One side of a robot's forearm is open over a belt drive and needs a removable cover. Datum: bend axis; x forward, z up, heights measured outward from the arm's joint face.

- The joint's outline passes the corners (-160, 68), (-240, 100), (-310, 100), (-310, 2) and (-260, 2), rounded by 240, 130, 32, 32 and 80 mm, and closes round a 48 mm radius at the datum.
- The arm's rim is 10 mm wide, with a 1 mm gasket on it.
- M4 threads at (-14.8, 44.6), (-111.4, 56.5), (-205.2, 80.2), (-272.8, 94.5), (-304.5, 51), (-234.3, 2.6), (-128.8, -18.1), (-28.3, -37.8) and (42.5, 0).
- Belt, pulleys and motor shaft stand up to 9 mm high, within 17 mm of the line from (0, 0) to (-269, 55).
- Sealed to IP54; opened for belt changes.
- Yearly need: 40.

The outline turns through large radii, which a folded sheet's rim can't follow, and the gasket wants a stiff, flat rim. A sand casting in aluminium A356 gives both, and 40 a year pay for its pattern.

The cover is a shallow dish, 16 mm high over its joint face. Its crown draws in by 26 mm toward the top, so the sides leave the mould freely and no sharp edge stands out from the arm. Inside, the room is 12 mm high. With the gasket that leaves 4 mm over the motor shaft. The top is 4 mm thick.

The rim stays about 11 mm wide, much as on the arm, so that the nine screws stand in solid metal. Their heads sit in 7.6 mm counterbores with 4 mm of metal beneath.

The joint face is milled from 2 mm of stock. The screw seats are cut from the other side.

CAD program (CadQuery, mm):

```python
"""Right cover. The origin lies on the bend axis, in the arm's mid-plane. Outward is -Y: the arm's joint face lies at y = -80, and the cover's at y = -81."""

import math
import cadquery as cq

CLEAR = {4: 4.5}
STOCK = 3
FORK_L = 640


def polar(r, angle):
    return r * math.cos(math.radians(angle)), r * math.sin(math.radians(angle))


BARREL_FRONT = 274
ROOT_X = BARREL_FRONT + 1 - FORK_L
TIP_R, HUMP_Z, HUMP_X, WAIST, THROAT = 48, 100, -240, (-160, 83), (-260, 2)
WAIST_R, HUMP_R, HEEL_R, THROAT_R = 240, 130, 32, 80
FORK_HALF = 80
DIP, CHIN, REAR = 15, 2, -310
RIM_W = 10
GASKET_T = 1  # the screws squeeze the gasket by 0.15; it is drawn as cut


def fork_corners(inset):
    """The corners (x, z) of a side outline, from the top of the tip round to its underside."""
    tangent = lambda p, way: polar(TIP_R, math.degrees(math.atan2(p[1], p[0]) + way * math.acos(TIP_R / math.hypot(*p))))
    waist = (WAIST[0], WAIST[1] - DIP)
    corners = (tangent(waist, -1), waist, (HUMP_X, HUMP_Z), (REAR, HUMP_Z), (REAR, CHIN), THROAT, tangent(THROAT, 1))
    points = [cq.Vector(x, z, 0) for x, z in corners]
    inward = [cq.Vector(0, 0, 1).cross(b - a).normalized() for a, b in zip(points, points[1:])]
    moved = [p + (m + n) * (inset / (1 + m.dot(n))) for p, m, n in zip(points, [inward[0], *inward], [*inward, inward[-1]])]
    return [(p.x, p.y) for p in moved]


def rounding(before, corner, after, r):
    """Start, middle and end of the arc that rounds a corner."""
    a, b, c = [cq.Vector(*p, 0) for p in (before, corner, after)]
    u, v = (a - b).normalized(), (c - b).normalized()
    half = u.getAngle(v) / 2
    reach = r / math.tan(half)
    middle = b + (u + v).normalized() * (r / math.sin(half) - r)
    return [(p.x, p.y) for p in (b + u * reach, middle, b + v * reach)]


def fork_outline(h, inset):
    """The cover's outline at a height over the joint face."""
    corners = fork_corners(inset)
    radii = (WAIST_R + inset, HUMP_R - inset, HEEL_R - inset, HEEL_R - inset, THROAT_R + inset)
    outline = cq.Workplane("XZ", origin=(0, -COVER_Y - h, 0)).moveTo(*corners[0])
    for before, corner, after, r in zip(corners, corners[1:], corners[2:], radii):
        start, middle, end = rounding(before, corner, after, r)
        outline = outline.lineTo(*start).threePointArc(middle, end)
    return outline.lineTo(*corners[-1]).threePointArc((TIP_R - inset, 0), corners[0]).close().val()


def cover_loft(levels, ruled):
    """The cover's outline, lofted through levels (height over the joint face, inset)."""
    return cq.Workplane(obj=cq.Solid.makeLoft([fork_outline(h, inset) for h, inset in levels], ruled))


def cover_screws():
    """Nine screws on the right cover."""
    c = [cq.Vector(x, z, 0) for x, z in fork_corners(RIM_W / 2 + 0.5)]
    along = [(0, 0.12), (0, 0.7), (1, 0.55), (3, 0.5), (5, 0.1), (5, 0.52), (5, 0.92), (2, 0.5)]
    points = [c[k] + (c[k + 1] - c[k]) * f for k, f in along] + [cq.Vector(TIP_R - RIM_W / 2 - 0.5, 0, 0)]
    return [(round(p.x, 1), round(p.y, 1)) for p in points]


COVER_Y, COVER_SEAT, COVER_H = FORK_HALF + GASKET_T, 4, 16
COVER_CROWN = [(-2, 0), (3, 0.4), (7.5, 2.4), (11.5, 7.5), (14.5, 16), (COVER_H, 26)]  # height over the joint face, and inset
COVER_ROOM = [(-2, RIM_W + 0.5), (7.5, RIM_W + 1.5), (10.5, 17), (COVER_H - 4, 26)]


def make_right_cover():
    outside = cover_loft(COVER_CROWN, ruled=False)
    room = cover_loft(COVER_ROOM, ruled=True)

    # joint face
    joint_face = (
        cq.Workplane("XZ", origin=(0, -COVER_Y, 0))
        .center(ROOT_X / 2 + 22, 25)
        .rect(440, 170)
        .extrude(-STOCK)
    )

    # counterbores and screw holes
    seats = cq.Workplane("XZ", origin=(0, -COVER_Y - COVER_SEAT, 0)).pushPoints(cover_screws())
    counterbores = seats.circle(7.6 / 2).extrude(COVER_H - COVER_SEAT + 1, combine=False)
    screw_holes = seats.circle(CLEAR[4] / 2).extrude(-(COVER_SEAT + 1), combine=False)

    return outside.cut(room).cut(joint_face).cut(counterbores).cut(screw_holes)


result = make_right_cover()
```
